Please design the barrel of the right-hand cylinder on a tree grapple, 40 a year. Take z along the cylinder from its upper pin, x toward its valve block, and y square to both.

- The piston runs in a 75 mm bore, between z = 62 and 248. Its seals go in from the far end.
- The base is a plug 77.9 mm across, from z = 32 to 44, pushed in from the near end and welded.
- The gland screws in with an M80 × 2 thread between z = 272 and 286. Its collar lies on the barrel's end at z = 290, and its O-ring seals in the bore at z = 260.
- The valve block is shaped for a 90 mm barrel. Its 5 mm oil way arrives at y = 6, z = 72.
- An 18 mm round oil port is welded on at z = 253, turned 20 degrees from x toward -y.
- A guard of 3 mm sheet, 30 mm wide, is welded on from z = 126 to 243, turned like the port.

Pressure reaches 210 bar. The gland pulls with up to 73 kN.

At 210 bar a 75 mm bore in a 90 mm tube sees a hoop stress of 21 × (45² + 37.5²) / (45² - 37.5²) = 116 MPa. S355 holds that about three times over and takes the welds of block, port, guard and base.

The barrel is turned, drilled and fitted with block, port and guard. Only then is the bore honed, because the welds pull it out of round. A 78 mm counterbore, 12 mm deep, leaves a shoulder that seats the base, and the end face carries half of the weld's V-groove.

At the other end the M80 thread is wider than the bore, so the seals pass it unharmed and enter over a short cone. Further in, the piston's seal crosses the oil hole at z = 253. A sharp edge there can cut it, so the hole's edge in the bore is rounded to 0.5 mm. This is done after honing, which would sharpen it again. A relief 80.4 mm across ends the thread; the wall there is 4.8 mm, and 73 kN gives 57 MPa.

The oil ways are 5 mm holes. A flat 18.5 mm seat, 1.5 mm deep, locates the port for welding.

The part in CadQuery (millimetres):

```python
"""Right barrel."""

import math

import cadquery as cq

BORE = 75
BARREL_D = 90
BARREL_Z = (32, 290)
GLAND_SEAM = 1.5
BASE_D, BASE_Z, WELD_GROOVE = 78, 44, (4, 7)  # the base is a plug on a shoulder in the barrel; half width and depth of the V round it
GLAND_THREAD = 80
BARREL_THREAD_Z = 271
OIL_WAY = 5
OIL_WAY_ROUND = 0.5  # on the edge in the bore that the piston's seal crosses; made after honing
VALVE_AT = (61, 72)
PISTON_WAY_Y = -6
TUBE_TURN = 20  # the oil port is turned toward +y on the left barrel, toward -y on the right
ROD_PORT_Z = 253
ROD_PORT_SEAT = 43.5
ROD_PORT_SEAT_D = 18.5


def barrel_profile():
    r, out, thread, plug = BORE / 2, BARREL_D / 2, GLAND_THREAD / 2, BASE_D / 2
    return [(plug + WELD_GROOVE[0], BARREL_Z[0]), (out, BARREL_Z[0]), (out, BARREL_Z[1] - GLAND_SEAM), (out - GLAND_SEAM, BARREL_Z[1]),
            (thread, BARREL_Z[1]), (thread, BARREL_THREAD_Z), (thread + 0.2, BARREL_THREAD_Z),
            (thread + 0.2, BARREL_THREAD_Z - 4), (r + 1, BARREL_THREAD_Z - 4), (r, BARREL_THREAD_Z - 7),
            (r, BASE_Z), (plug, BASE_Z), (plug, BARREL_Z[0] + WELD_GROOVE[1])]


def make_left_barrel():
    piston_way = (
        cq.Workplane("YZ", origin=(BARREL_D / 2, PISTON_WAY_Y, VALVE_AT[1]))
        .circle(OIL_WAY / 2)
        .extrude(-12)
    )
    port = cq.Workplane("YZ", origin=(ROD_PORT_SEAT, 0, ROD_PORT_Z))
    rod_port = (
        port.circle(ROD_PORT_SEAT_D / 2).extrude(5)
        .union(port.circle(OIL_WAY / 2).extrude(-12))
        .rotate((0, 0, 0), (0, 0, 1), TUBE_TURN)
    )
    turn = math.radians(TUBE_TURN)
    mouth = (BORE / 2 * math.cos(turn), BORE / 2 * math.sin(turn), ROD_PORT_Z)  # where the port's oil way enters the bore
    return (
        cq.Workplane("XZ")
        .polyline(barrel_profile())
        .close()
        .revolve(360, (0, 0), (0, 1))
        .cut(piston_way)
        .cut(rod_port)
        .edges(cq.selectors.NearestToPointSelector(mouth))
        .fillet(OIL_WAY_ROUND)
    )


left = make_left_barrel()

result = left.mirror("XZ")
```
